Please design the motor pinion for the main brush drive of a robot vacuum cleaner. Measure from the motor's front face. The steel shaft is plain, 2.3 mm in diameter, and reaches 12 mm. The motor's centring boss, 10 mm across, ends at 2.0 mm.

The pinion drives an acetal wheel with 54 teeth, module 0.5, 20 degrees, profile shift −0.3. Its axis is 16.5 mm away. It lies between 2.6 and 5.6 mm and can float 0.2 mm either way.

The motor turns at about 8,100 rpm and gives 6.7 mN m, or 18.5 mN m at peak. The gears run in a closed case. We need 50,000 a year.

A centre distance of 16.5 mm at module 0.5 makes 66 teeth in all, so the pinion has 12. So few teeth would be undercut without a profile shift of at least (17 − 12)/17 = 0.29. I use +0.3, which also cancels the wheel's −0.3 and keeps the centre distance standard.

It is 4 mm long. Pressed on to 0.3 mm from the boss, it covers the wheel through its whole float.

Free-cutting brass is turned, reamed and parted from bar, then hobbed. It stands the speed against acetal, and 1.4 mm of metal remains between bore and tooth root.

The shaft has no knurl or flat, so the fit alone drives. The bore is reamed to 2.28 mm, 0.02 mm under the shaft. Even 20 MPa of grip would hold 0.1 x 20 x π x 2.3 x 4 x 1.15 = 66 mN m, over three times the peak.

The part in CadQuery (millimetres):

```python
"""Roller pinion. Its end toward the motor is z = 0, which sits 2.3 mm from the motor's front face."""

import math
import cadquery as cq

FINE = 0.5
PINION_N = 12
SHIFT = 0.3
BACKLASH = 0.06
PINION_W = 4
ROLLER_PINION_BORE = 2.28


def sin(angle):
    return math.sin(math.radians(angle))


def cos(angle):
    return math.cos(math.radians(angle))


def tan(angle):
    return math.tan(math.radians(angle))


def polar(r, angle):
    return r * cos(angle), r * sin(angle)


def gear(module, teeth, shift):
    """Involute teeth; a pinion has a tooth on the X axis, a wheel a gap."""
    pitch_r, involute = module * teeth / 2, lambda a: math.tan(a) - a
    base, tip, root = pitch_r * cos(20), pitch_r + module * (1 + shift), pitch_r - module * (1.25 - shift)
    thick = (math.pi / 2 + 2 * shift * tan(20) - BACKLASH / module) / teeth + involute(math.radians(20))
    half = lambda r: math.degrees(thick - involute(math.acos(min(1, base / r))))
    flank = lambda k, r, way: polar(r, (k + (shift < 0) / 2) * 360 / teeth + way * half(r))
    foot = max(base, root)
    middle = 0.6 * foot + 0.4 * tip

    profile = cq.Workplane("XY").moveTo(*flank(0, root, -1))
    for k in range(teeth):
        if k > 0:
            profile = profile.lineTo(*flank(k, root, -1))
        profile = (
            profile.lineTo(*flank(k, foot, -1))
            .threePointArc(flank(k, middle, -1), flank(k, tip, -1))
            .lineTo(*flank(k, tip, 1))
            .threePointArc(flank(k, middle, 1), flank(k, foot, 1))
            .lineTo(*flank(k, root, 1))
        )
    return profile.close()


bore = ROLLER_PINION_BORE

pinion = (
    gear(FINE, PINION_N, SHIFT)
    .extrude(PINION_W)
    .cut(cq.Workplane("XY").circle(bore / 2).extrude(PINION_W))
)

result = pinion
```
